- Holds the tube ends at the right of an air-cooled condenser, and carries part of the deck above (70 N).
- Datum: x 0 on the face toward the fins, y 0 at the front, z 0 on the cabinet's base; x right, y back.
- 16 copper tubes, 9.52 across when pushed in and then expanded to 9.75. Rear row at y 45, z 34.5 to 244.5 in steps of 30; front row at y 19, z 19.5 to 229.5 in steps of 30.
- Base, M4 from below: x 12, y 45 and 85. Deck, underside at z 264, M4 from above: x 12, y 55 and 85.
- Fan shroud: flat on y 100, M4 from behind at x 12, z 37 and 227.
- An air filter ends at y −3; the side cover is at x 52.3. Warm air behind must not return round this end to the filter.
- 400 a year.

This plate is tube sheet, post and air baffle at once, and a single folded blank of 1.2 mm galvanised steel serves for all three, with a foam strip along the baffle's free edges.

The tube holes are 9.7 mm. The tubes slide in with 0.18 mm of play, and expansion to 9.75 locks them without brazing at the plate.

Flanges 20 mm wide at top, bottom and rear take deck, base and shroud. Every screw comes from outside, so the flanges have tapped collars and need no nuts in the narrow space beside the tubes.

The front flange runs on to 50.5 mm, which leaves 1.8 mm to the side cover. Without it, warm air could pass the end of the core back to the filter. The flange also ends 3 mm short of base and deck, so bare steel would leave about 780 mm² in all open to warm air: 1.8 × 258 + 2 × 3 × 52.3. A self-adhesive strip of closed-cell EPDM foam along the flange's three free edges closes this. It stands out 1 mm more than each gap, so that base, deck and cover squeeze it, and its two ends turn back into the 3 mm notches at the web's front corners. It is fitted once the tube ends beside it are brazed, which would burn foam, and before deck and cover go on. It goes on the front face and is 2 mm thick, as the filter is only 3 mm away.

The deck's 70 N bears beside the top bend, 1.8 mm off the middle of a web 94 wide: 70 × 1.8 / (94 × 1.2² / 6) = 6 MPa. The sheet is therefore chosen for punching and threads, and strength doesn't decide it.

CAD program (FreeCAD, mm):

```python
"""Right end plate, drawn where it stands in the cabinet: the brief's datum lies at x 345, y 60, z 72."""

from math import cos, radians, sqrt
import FreeCAD as App
import Part
from FreeCAD import Vector

UP = Vector(0, 0, 1)
DOWN = Vector(0, 0, -1)
LEFT = Vector(-1, 0, 0)
BACK = Vector(0, 1, 0)
W = 400
T, BASE_T = 1.2, 2  # sheet, bent at an inside radius of one thickness
RELIEF = 2.5 * T
FLANGE = 20
INSET = 12
FLOOR = 72
DECK = 336
DECK_TOP = DECK + T
COLLAR_H = {3: 1.1, 4: 1.3}
CORE_X, CORE_L, CORE_Z = 215, 260, (FLOOR + DECK) / 2
CORE_FRONT, CORE_BACK, FIN_Y = 60, 160, 92
FIN_HOLE = 9.7
TUBE_PITCH = 30
TUBES = [((-1) ** i * TUBE_PITCH * cos(radians(30)) / 2, (7.5 - i) * TUBE_PITCH / 2) for i in range(16)]
CORE_FLANGE = CORE_X + CORE_L / 2 + INSET
SCREWS = {
    "core foot": (DOWN, [Vector(CORE_FLANGE, y, FLOOR - BASE_T) for y in (105, 145)]),
    "core top": (UP, [Vector(CORE_FLANGE, y, DECK_TOP) for y in (115, 145)]),
    "shroud": (BACK, [Vector(CORE_FLANGE, CORE_BACK + T, CORE_Z + z) for z in (-95, 95)]),
}


def seats(*groups, below=0):
    """The screws of these groups, at some depth under their heads."""
    return [(point - SCREWS[group][0] * below, SCREWS[group][0]) for group in groups for point in SCREWS[group][1]]


def folded(x, low, high, low_end, high_end, width, t=T):
    """A bent strip: a web at x from low to high in y, with a flange at each side, width tall in z."""
    bend = 2 * t
    cx, c_low, c_high = x + bend, low + bend, high - bend
    outer, inner = bend / sqrt(2), t / sqrt(2)

    def line(x1, y1, x2, y2):
        return Part.makeLine(Vector(x1, y1, 0), Vector(x2, y2, 0))

    def arc(x1, y1, x2, y2, x3, y3):
        return Part.Arc(Vector(x1, y1, 0), Vector(x2, y2, 0), Vector(x3, y3, 0)).toShape()

    outline = Part.Wire([
        line(low_end, low, cx, low),
        arc(cx, low, cx - outer, c_low - outer, x, c_low),
        line(x, c_low, x, c_high),
        arc(x, c_high, cx - outer, c_high + outer, cx, high),
        line(cx, high, high_end, high),
        line(high_end, high, high_end, high - t),
        line(high_end, high - t, cx, high - t),
        arc(cx, high - t, cx - inner, c_high + inner, x + t, c_high),
        line(x + t, c_high, x + t, c_low),
        arc(x + t, c_low, cx - inner, c_low - inner, cx, low + t),
        line(cx, low + t, low_end, low + t),
        line(low_end, low + t, low_end, low),
    ])
    return Part.Face(outline).extrude(Vector(0, 0, width))


def pins(places, d, length):
    """Cylinders that run from their places into the sheet, against the way given with each place."""
    return [Part.makeCylinder(d / 2, length, point, way * -1) for point, way in places]


x = CORE_X + CORE_L / 2
baffle = W - 4.5  # a foam strip, fitted after brazing, closes the gaps to cover, base and deck

upright = folded(x, CORE_FRONT, CORE_BACK, baffle, x + FLANGE, DECK - FLOOR - 2 * RELIEF)
upright.translate(Vector(0, 0, FLOOR + RELIEF))

level = folded(x, FLOOR, DECK, x + FLANGE, x + FLANGE, CORE_BACK - CORE_FRONT - 2 * RELIEF)
standing = App.Placement(Vector(0, CORE_BACK - RELIEF, 0), App.Rotation(Vector(1, 0, 0), 90))
level = level.transformed(standing.toMatrix())

plate = upright.fuse(level).removeSplitter()
plate = plate.cut(pins([(Vector(x, FIN_Y + y, CORE_Z + z), LEFT) for y, z in TUBES], FIN_HOLE, T))

# tapped collars
collars = seats("core top", "shroud", below=T) + seats("core foot", below=BASE_T)
length = T + COLLAR_H[4]
plate = plate.fuse(pins(collars, 4 + T, length)).removeSplitter()
plate = plate.cut(pins(collars, 4, length))

result = plate.removeSplitter()
Part.show(result)
```
